Stray light around the digits of an LED panel has to be blocked, and a smoked cover film must be held on the panel's face. One part should do both.

It lies in a recess of 155.9 x 43.9 mm, 0.5 deep, with the 0.25 mm cover film on top. From the recess's centre, five digits of 19.8 x 27.7 stand 0.5 below the middle, at x -41.5, -12, 8, 28 and 48. Their lit segments stay within 8.5 sideways and 9.5 up or down of each digit's centre. The panel's openings are 0.3 larger than the digits all round. Six lamps shine through 4 mm holes at x -61.5, from 14 above the centre down to 16 below, every 6 mm.

Indoor use, up to 50 °C. We build 20,000 panels a year, with one of these in each.

A black polyester film, 0.25 thick with adhesive on both faces, blocks the light and bonds the cover film. Together they fill the 0.5 recess. The outline is 155.5 x 43.5, which leaves 0.2 all round for placing it.

Each digit window is 1 mm smaller than the digits it frames. The film thus laps their edges by 0.5 and hides the gap to the panel, yet stays clear of the lit segments.

Four digits stand only 20 apart. Separate windows would leave strips of 1.2 mm between them, too weak to peel and place, so these four share a window of 78.8 x 26.7. The first digit has its own.

The lamp holes are 3 mm, which leaves 3 mm of film between them. The flat shape with its rounded window corners comes off a steel-rule die in one stroke.

The model, in FreeCAD:

```python
"""Light mask, seen from the front, its origin in the middle of its back.

OVERLAY_Z, DIGIT_Z and the lamps' heights count from a point 16 mm below the recess's centre.
"""

import FreeCAD as App
import Part
from FreeCAD import Vector

OVERLAY_W, OVERLAY_H, OVERLAY_T, OVERLAY_Z = 155.5, 43.5, 0.5, 16
DIGIT_X, DIGIT_Z, DIGIT_W, DIGIT_H = (-41.5, -12, 8, 28, 48), 15.5, 19.8, 27.7
LAMPS = [(-61.5, 30 - 6 * n) for n in range(6)]  # across and up, from the top lamp down


def rounded_plate(x, y, width, height, thickness, radius):
    """Plate centred on x, y, standing on z = 0, with rounded upright edges."""
    plate = Part.makeBox(width, height, thickness, Vector(x - width / 2, y - height / 2, 0))
    upright = [e for e in plate.Edges if abs(e.Vertexes[0].Z - e.Vertexes[-1].Z) > thickness / 2]
    return plate.makeFillet(radius, upright)


def make_overlay():
    return rounded_plate(0, 0, OVERLAY_W, OVERLAY_H, OVERLAY_T / 2, 0.6)


# black adhesive film under the smoked overlay, against stray light
openings = []
for first, last in ((DIGIT_X[0], DIGIT_X[0]), (DIGIT_X[1], DIGIT_X[-1])):
    openings.append(rounded_plate((first + last) / 2, DIGIT_Z - OVERLAY_Z,
                                  last - first + DIGIT_W - 1, DIGIT_H - 1, OVERLAY_T, 1.5))
for x, z in LAMPS:
    openings.append(Part.makeCylinder(1.5, OVERLAY_T, Vector(x, z - OVERLAY_Z, 0)))
mask = make_overlay().cut(openings)

result = mask
Part.show(result)
```
